A status lamp with an arming button, 25 × 25 × 7 mm and 10 g, must face forward from the hub of a drone, where a thumb presses it with up to 20 N. The hub is two plates with flush front edges, 3 mm and 1.5 mm thick and 35 mm apart; a 6 mm round post joins them 8.5 mm behind those edges and 13 mm to one side of the lamp's centre, which lies 18 mm above the lower plate's upper face. The lamp's lead ends in a plug about 8 × 5 mm that has to pass to the rear, and the part should come off when the upper plate does; 300 a year, dry outdoor use.

The thumb's push should go into the plates, not into a bracket. So the back of a 32 × 42 × 4 mm pad lies on both plate edges: 42 mm spans the 39.5 mm stack, and the lamp tapes to its front.

A lug on the back slips over the post with a 6.5 mm bore and 1.75 mm of wall. Dressed to length, it fills the 35 mm gap between the plates and is clamped there, so it needs no screw and comes free with the upper plate. Printed height scatters by a few tenths, so a tall lug is dressed to length before fitting. A short one can't be mended so: it is not clamped, and with 0.25 mm of play round the post the pad's far side can swing 2.4 mm off the plate edges. Drawn at 35 mm, some would come out short; so the lug is drawn 35.5 mm tall, and every one can be dressed, at its upper end, to 0.1 mm over the post's length. At just the post's length the plates would rest on the post and leave the lug loose.

The 10 mm hole behind the lamp passes the plug, about 9.5 mm across its corners.

Pad and offset lug in one piece would need a mould with a side core. At 300 a year I print it in PA12 powder, which needs no supports and is tough enough for the thin lug.

The model, in CadQuery:

```python
"""Lamp holder."""

import cadquery as cq

SIDES = (1, -1)
PLATE_L = 245
LOWER_T = 3
HUB_GAP = 35
HUB_Z = 350
INSIDE_Z = HUB_Z + LOWER_T
STANDOFF_D = 6
STANDOFFS = [(sx * x, sy * y) for x, y in ((26, 114), (80, 42)) for sx in SIDES for sy in SIDES]
LAMP_X, LAMP_Z, PAD_W, PAD_H, PAD_T = -13, 371, 32, 42, 4
LUG_SPARE = 0.5  # at the lug's upper end, which is dressed to 0.1 over the standoff's length


def make_lamp_holder():
    """Its back lies on the edges of both plates; its lug goes over a standoff and is clamped between them.
    The origin is the lamp's centre, in the plane of those edges; z points forward and y up."""
    x, behind = -STANDOFFS[0][0] - LAMP_X, PLATE_L / 2 - STANDOFFS[0][1]
    lug_l = HUB_GAP + LUG_SPARE
    pad = (
        cq.Workplane("XY")
        .box(PAD_W, PAD_H, PAD_T, centered=(True, True, False))
        .edges("|Z")
        .fillet(3)
        .faces(">Z")
        .workplane()
        .hole(2 * 5)  # for the lamp's lead and plug
    )
    lug_end = cq.Workplane("XZ").workplane(offset=LAMP_Z - INSIDE_Z)
    web = lug_end.center(x + 1.5, -behind / 2).rect(7, behind).extrude(-lug_l)
    sleeve = lug_end.center(x, -behind).circle(STANDOFF_D / 2 + 2).extrude(-lug_l)
    bore = lug_end.center(x, -behind).circle(STANDOFF_D / 2 + 0.25).extrude(-lug_l)
    return pad.union(web.union(sleeve).cut(bore))


result = make_lamp_holder()
```
